One quadcopter arm holds a motor out from two clamp plates. All four arms meet at the aircraft's middle, with neighbours 77° away on one side and 103° on the other; one design must serve all four corners, of which two are mirror images. Measured along the arm from that middle, M3 screws pass at 21.4 mm (2.4 mm off the centreline, toward the 103° neighbour) and at 49 mm, and the plates end at 56 mm. The inner screw also carries electronics, so it must stay in place when an arm is changed. The motor's axis is at 213.5 mm. Its foot takes four M3 screws from below on a 19 mm circle, at 45° to the arm, and a shaft screw with a 7 mm washer needs room in the middle. Full thrust is 40 N upward. Yearly need: 800.

Stiffness rather than strength sets the section. At 7 mm thick and 14 mm wide, 40 N bends the arm by 40 x 160³ / (3 x 71,700 x 400) = 1.9 mm; at 5 mm thick it would be 5.2 mm. Stress peaks at the outer screw hole, where the root is 18 mm wide: 6,580 / 121 = 54 MPa, far below the yield of 7075-T6.

The inner hole is an open fork, 3.2 mm wide with a flared mouth. The arm slides out past the eased screw once its own screw is gone. The root is mitred to clear both neighbours.

Both faces are flat and every hole goes straight through, so the same arm turned over fits the mirrored corners. That suits routing from plate, followed by anodising.

Round the motor the arm widens to 26 mm, which leaves 4.6 mm of metal beside the screw holes. An 11 mm hole clears the shaft's screw and washer. Beyond the motor a nose narrows to 10 mm and ends 25 mm from the axis.

CAD program (CadQuery, mm):

```python
"""Arm. One piece for all four corners: two of them lie turned over."""

import math
import cadquery as cq

TRACK, WHEELBASE = 334, 266  # between motors, across and along
ARM_ANGLE = math.degrees(math.atan2(WHEELBASE, TRACK))
MOTOR_R = math.hypot(TRACK, WHEELBASE) / 2
M3_CLEAR = 3.4
STACK_PITCH = 30.5  # standard controller stack pattern
ARM_T = 7
ARM_W, ROOT_W, PAD_W, NOSE_W, NOSE = 14, 18, 26, 10, 25
ROOT_FIT = 3.2  # the arm's hole and fork, on M3 screws
ROOT_GAP = 0.2  # each root's setback along its own arm; neighbouring mitres then stand 0.25 apart
CLAMP_R = 49  # outer clamp screw, along the arm
BOLT_CIRCLE = 19


def spun(u, v, angle):
    c, s = math.cos(math.radians(angle)), math.sin(math.radians(angle))
    return u * c - v * s, u * s + v * c


ROOT_TIP = ROOT_W / 2 * math.tan(math.radians(ARM_ANGLE)) + ROOT_GAP
FOOT_HOLES = [spun(BOLT_CIRCLE / 2, 0, 45 + 90 * k) for k in range(4)]


def outline(corners):
    """A closed outline through corners (x, y, radius)."""
    points = [cq.Vector(x, y) for x, y, _ in corners]
    sketch = cq.Workplane("XY")
    for i, (x, y, r) in enumerate(corners):
        p = points[i]
        back = (points[i - 1] - p).normalized()
        ahead = (points[(i + 1) % len(points)] - p).normalized()
        half = back.getAngle(ahead) / 2
        setback = r / math.tan(half)
        start, end = p + back * setback, p + ahead * setback
        mid = p + (back + ahead).normalized() * (r / math.sin(half) - r)
        sketch = sketch.lineTo(start.x, start.y) if i else sketch.moveTo(start.x, start.y)
        sketch = sketch.threePointArc((mid.x, mid.y), (end.x, end.y))
    return sketch.close()


def arm_outline():
    """The root is mitred to its neighbours."""
    low = math.tan(math.radians(ARM_ANGLE))
    side = [(56, ROOT_W / 2, 20), (78, ARM_W / 2, 20), (MOTOR_R - 22, ARM_W / 2, 10), (MOTOR_R - 10, PAD_W / 2, 10),
            (MOTOR_R + 10, PAD_W / 2, 10), (MOTOR_R + 17, NOSE_W / 2 + 2, 6), (MOTOR_R + NOSE, NOSE_W / 2, 3)]
    root = [(ROOT_TIP, ROOT_W / 2, 1), (ROOT_TIP, (ROOT_GAP - ROOT_TIP) * low, 1), (ROOT_W / 2 / low + ROOT_GAP, -ROOT_W / 2, 2)]
    return outline(root + [(u, -v, r) for u, v, r in side] + side[::-1])


def arm_fork():
    """It slides onto the stack screw, so an arm comes out between the plates once its own screw is out and that one is eased."""
    (u, v), half = spun(STACK_PITCH / 2, STACK_PITCH / 2, -ARM_ANGLE), ROOT_FIT / 2
    flank = [(ROOT_TIP - 4, half + 2, 1.5), (ROOT_TIP + 2, half, 2), (u + 2, half, 1.5)]
    return outline([(x, v - y, r) for x, y, r in flank] + [(x, v + y, r) for x, y, r in flank[::-1]])


result = (
    arm_outline().extrude(ARM_T)
    .cut(arm_fork().extrude(ARM_T))
    .faces(">Z").workplane(origin=(0, 0, 0))
    .pushPoints([(CLAMP_R, 0)]).hole(ROOT_FIT)
    .pushPoints([(MOTOR_R + u, v) for u, v in FOOT_HOLES]).hole(M3_CLEAR)
    .pushPoints([(MOTOR_R, 0)]).hole(11)  # room under the shaft's end screw
)
```
